A drone's battery has a charge gauge that wakes at the press of a finger. Please design what the finger presses. It must also keep spray and rain out of the case.

The panel has a 6 mm round hole. Straight behind it sits a small push switch on a circuit board; its top is 5.7 mm behind the panel's outer face. The panel outside is flat and free for 6 mm round the hole's centre, and the part may stand up to 3 mm proud of it.

Users wear wet gloves and press it several times a day. The battery also gets slid in and out past other parts, so it shouldn't catch. One per battery, 5,000 a year.

A separate button with a seal would need two pieces and a guide. One rubber boot does both jobs: a rim bonded to the panel round the hole, a thin skin, and a plunger in the middle.

The rim is 10 mm across. Its flat ring, 1.5 mm wide, gives the glue a closed path outside the 6 mm hole. The skin is about 0.7 mm thick and arches clear of the panel, so it gives under a light press and springs back.

The plunger is 4 mm across at the skin and slightly thinner at its tip, with about 1 mm all round in the hole. It reaches 5.4 mm in and stops 0.3 mm short of the switch, so the switch isn't held down at rest. Outside, the button stands only 2 mm proud, with sloping flanks.

EPDM stands sun and water. It is pressed from a small charge of rubber, parted at the rim.

CAD program (FreeCAD, mm):

```python
"""Gauge button. A rubber boot, bonded by its rim over the hole in the panel; its plunger reaches the switch."""

import math
import FreeCAD as App
import Part
from FreeCAD import Vector

DRAFT = 1  # degrees, on moulded faces
BOARD_T = 1.6
BATTERY_SIZE = (151, 195, 70)
LID_H = 10
LID_GAP = 1
MONITOR_Y = -88
PANEL_RISE = 3
GAUGE_Z = 38
BUTTON_D, SWITCH_H = 10, 5


def turned(profile):
    """Revolves a profile of (radius, height) points about the Z axis."""
    points = [Vector(r, 0, z) for r, z in profile]
    face = Part.Face(Part.makePolygon(points + points[:1]))
    return face.revolve(Vector(0, 0, 0), Vector(0, 0, 1), 360)


CASE_H = BATTERY_SIZE[2] - LID_H - LID_GAP
CASE_FRONT = BATTERY_SIZE[1] / 2
PANEL_FACE = -CASE_FRONT - PANEL_RISE + (CASE_H - GAUGE_Z) * math.tan(math.radians(DRAFT / 2))

rim, reach = BUTTON_D / 2, MONITOR_Y - BOARD_T - SWITCH_H - PANEL_FACE - 0.3
button = turned([(0, -reach), (1.7, -reach), (2, 0.8), (rim - 1.7, 0.6), (rim - 1.5, 0), (rim, 0), (rim - 0.3, 1), (2.4, 1.5), (2, 2), (0, 2)])

result = button
Part.show(result)
```
